Hosed-down halls, and a position encoder on the back of a motor: it needs a removable lid that also carries its socket. Depths count from the lid's seat on the end shield.

- Shield: pilot 101.9 mm, 7 high; M4 threads at radius 56, on the diagonals. Cooling fins stand close round the seat, with gaps at 153 and 297°.
- Inside: encoder 60 mm across to depth 34.3; sensor wires up to 48 mm from the axis at its foot; plugs and a wire loop, within 32 mm of the axis, to 60.5.
- Socket on top, pointing up, centred at depth 44.5: flange 38.1 square on a gasket 70 mm over the axis, four M2.5 screws on a 29.4 square, tail 30 mm across, reaching 13 down.
- Fitters open it with hand tools, against the seal's grip.
- Up to 100 mm deep. 2,000 a year.

A thin cup with a pad on one side and deep screw ears is a die casting, in A380, with one slide for the pad. It is 64.1 mm deep. The end wall is 3 mm, or 2.5 under two shallow label fields, which leaves the wire loop a little over half a millimetre.

The mouth is bored to 102 mm over the shield's pilot, with a groove for a 2 mm O-ring, so the seal is radial and doesn't hang on screw force. Four ears take long M4 screws. Their heads sit 26.5 mm up, in flutes that guide the key.

The pad is milled flat at 70 mm for the gasket. Below it the way is 32 mm square, wide enough for the socket's tail, with a boss left in each corner for an M2.5 thread.

An O-ring holds a lid tight, so two notches in the mouth, at the gaps between fins, take a lever.

The model, in CadQuery:

```python
"""Encoder cover, drawn with its seat at z = 0, depth along z and up along y; angles count from x toward y."""

from math import cos, radians, sin, sqrt, tan
import cadquery as cq

BODY_LENGTH = 372.1
DRAFT = 1
CLEARANCE = {2.5: 2.9, 3: 3.4, 4: 4.5, 5: 5.5, 10: 11}
TAP_DRILL = {2.5: 2.05, 3: 2.5, 4: 3.3, 5: 4.2, 6: 5, 10: 8.5, 16: 14}
PITCH = {2.5: 0.45, 3: 0.5, 4: 0.7, 5: 0.8, 6: 1, 10: 1.5, 16: 2}
FLANGE_T = 20
HOUSING_L = 258
REAR_AT = FLANGE_T + HOUSING_L
BOSS_D, BOSS_H = 114, 30
EAR_R = 56
EAR_D = 13
COVER_BORE = 102
COVER_AT = REAR_AT + BOSS_H
COVER_L = BODY_LENGTH - COVER_AT
COLLAR_L, CUP_D, CUP_END_D, CUP_EDGE_R, COVER_WALL = 31, 106, 102, 5, 3
COLLAR_BEVEL, COLLAR_BAND_L, COLLAR_BAND_STEP = 2, 7, 0.5
FLUTE_D, COVER_SCREW_SEAT = 8, 26.5
LABEL_D, LABEL_W, LABEL_SPLIT, LABEL_DEPTH = 89, 83, 18, 0.5
PAD_W, PAD_FROM, PAD_TOP, PAD_HOLE, PAD_BOSS_D, PAD_THREAD = 40, 25, 70, 32, 5.5, 5.5
COVER_BORE_L, COVER_GROOVE_D, COVER_GROOVE_FROM, COVER_GROOVE_W = 9, 105, 2.5, 2.5
COVER_PRY_ANGLES, COVER_PRY = (153, 297), (3, 8, 1.5)  # notches in the mouth, reached between two fins: depth, width, height
FEEDBACK_AT = 352.5
FEEDBACK = dict(holes=29.4, screw=2.5)


def polar(r, angle):
    return r * cos(radians(angle)), r * sin(radians(angle))


def circle_of(r, count, first):
    return [polar(r, first + k * 360 / count) for k in range(count)]


def square_of(pitch):
    return circle_of(pitch / sqrt(2), 4, 45)


EARS = circle_of(EAR_R, 4, 45)


def half_section(points):
    """A section to revolve about z, from (diameter, z) or (diameter, z, corner radius)."""
    outline = [(p[0] / 2, p[1]) for p in points]
    section = cq.Sketch().polygon(outline + outline[:1])
    for d, z, radius in (p for p in points if len(p) == 3):
        section = section.vertices(cq.selectors.NearestToPointSelector((d / 2, z, 0))).fillet(radius).reset()
    return cq.Workplane("XZ").placeSketch(section)


def revolved(points):
    return half_section(points).revolve(360, (0, 0, 0), (0, 1, 0))


def thread_depths(size, length):
    """How deep the tap and the drill's full diameter go for a blind thread."""
    return length, length + 2 * PITCH[size]


def tapped_hole(size, length):
    """A blind tapped hole that runs from z = 0 toward -z, with its drill point."""
    core, drilled = TAP_DRILL[size], thread_depths(size, length)[1]
    return revolved([(0, 0), (size, 0), (size, -length), (core, -length), (core, -drilled), (0, -drilled - core / 2 / tan(radians(70)))])


def drafted(height):
    return height * tan(radians(DRAFT))


def ear_cones(bottom_r, top_r, height, z=0):
    """A cone on each ear, standing on height z."""
    cone = cq.Solid.makeCone(bottom_r, top_r, height)
    return cq.Workplane("XY", origin=(0, 0, z)).pushPoints(EARS).eachpoint(lambda loc: cone.moved(loc), True)


PAD_AT = FEEDBACK_AT - COVER_AT
PAD_PLANE = cq.Plane(origin=(0, PAD_TOP, PAD_AT), xDir=(0, 0, -1), normal=(0, 1, 0))
COVER_SEAT = [(COVER_BORE + 1.2, 0), (COVER_BORE, 1), (COVER_BORE, COVER_BORE_L), (COVER_BORE - 3, COVER_BORE_L)]


def pad_outline():
    """The receptacle's pad seen from behind; its sides lean for the slide."""
    foot = 40
    height = PAD_TOP - foot
    foot_x = PAD_W / 2 + 1.5 * drafted(height)
    top_x = foot_x - height * tan(radians(1.5 * DRAFT))
    return (
        cq.Workplane("XY", origin=(0, 0, PAD_FROM))
        .polyline([(-foot_x, foot), (foot_x, foot), (top_x, PAD_TOP), (-top_x, PAD_TOP)])
        .close()
    )


def pad_way(depth=28):
    """The cored way up to the receptacle: square, with a boss left in each corner for a screw"""
    section = (
        cq.Sketch()
        .rect(PAD_HOLE, PAD_HOLE)
        .parray(FEEDBACK["holes"] / sqrt(2), 45, 360, 4)
        .circle(PAD_BOSS_D / 2, mode="s")
        .reset()
        .vertices()
        .fillet(1.5)
        .reset()
    )
    return cq.Workplane(PAD_PLANE).placeSketch(section).extrude(-depth, taper=DRAFT)


def cover_notch(angle):
    depth, width, height = COVER_PRY
    section = cq.Sketch().rect(2 * depth, width).vertices().fillet(1).reset()
    return (
        cq.Workplane("XY", origin=(BOSS_D / 2, 0, 0))
        .placeSketch(section)
        .extrude(height, taper=3 * DRAFT)
        .rotate((0, 0, 0), (0, 0, 1), angle)
    )


def cover_casting():
    """The cover as it leaves the die."""
    band_from = COLLAR_L - COLLAR_BAND_L
    collar_end = BOSS_D - 2 * drafted(band_from)
    band, band_end = collar_end - 2 * COLLAR_BAND_STEP, collar_end - 2 * COLLAR_BAND_STEP - 2 * drafted(COLLAR_BAND_L)
    collar = [(collar_end, band_from), (band, band_from), (band_end, COLLAR_L - COLLAR_BEVEL), (band_end - 2 * COLLAR_BEVEL, COLLAR_L)]
    room_end = COVER_L - COVER_WALL

    casting = revolved([(0, 0), (BOSS_D, 0), *collar, (CUP_D, COLLAR_L), (CUP_END_D, COVER_L, CUP_EDGE_R), (0, COVER_L)])
    casting = casting.union(ear_cones(EAR_D / 2, EAR_D / 2 - drafted(COLLAR_L), COLLAR_L))
    casting = casting.union(pad_outline().extrude(COVER_L - PAD_FROM))
    # the pad's front leans too
    casting = casting.cut(
        cq.Workplane("YZ")
        .polyline([(PAD_TOP + 1, PAD_FROM), (PAD_TOP + 1, PAD_FROM + 0.4), (BOSS_D / 2, PAD_FROM)])
        .close()
        .extrude(PAD_W, both=True)
    )
    # Flutes that lead the key to the sunk screws
    casting = casting.cut(ear_cones(FLUTE_D / 2 - 0.2, FLUTE_D / 2 + 1, COVER_L - COVER_SCREW_SEAT, COVER_SCREW_SEAT))
    # cored, and drilled to size later
    casting = casting.cut(ear_cones(CLEARANCE[4] / 2 - 0.55, CLEARANCE[4] / 2 - 0.25, COVER_SCREW_SEAT))
    # Two shallow label fields in the end
    labels = (
        cq.Sketch()
        .circle(LABEL_D / 2)
        .rect(LABEL_W, LABEL_D, mode="i")
        .push([(0, LABEL_SPLIT)])
        .rect(LABEL_D, 1.5, mode="s")
        .reset()
    )
    casting = casting.cut(cq.Workplane("XY", origin=(0, 0, COVER_L)).placeSketch(labels).extrude(-LABEL_DEPTH))
    # The room for the encoder and the way up to the receptacle
    room = [(COVER_BORE - 0.8, 0), (COVER_BORE - 2, PAD_FROM - 4), (COVER_BORE - 3.4, PAD_FROM - 2), (CUP_END_D - 2 * COVER_WALL, room_end, 2)]
    casting = casting.cut(revolved([(0, 0), *room, (0, room_end)]))
    casting = casting.cut(pad_way())
    for angle in COVER_PRY_ANGLES:
        casting = casting.cut(cover_notch(angle))
    return casting


cover = cover_casting()
# Bore and O-ring groove
cover = cover.cut(revolved([(0, 0), *COVER_SEAT, (0, COVER_BORE_L)]))
cover = cover.cut(cq.Workplane("XY", origin=(0, 0, COVER_GROOVE_FROM)).circle(COVER_GROOVE_D / 2).extrude(COVER_GROOVE_W))
cover = cover.cut(cq.Workplane("XY").pushPoints(EARS).circle(CLEARANCE[4] / 2).extrude(COVER_L))
screw_hole = tapped_hole(FEEDBACK["screw"], PAD_THREAD).val()
cover = cover.cut(
    cq.Workplane(PAD_PLANE)
    .pushPoints(square_of(FEEDBACK["holes"]))
    .eachpoint(lambda loc: screw_hole.moved(loc), True)
)

result = cover
```
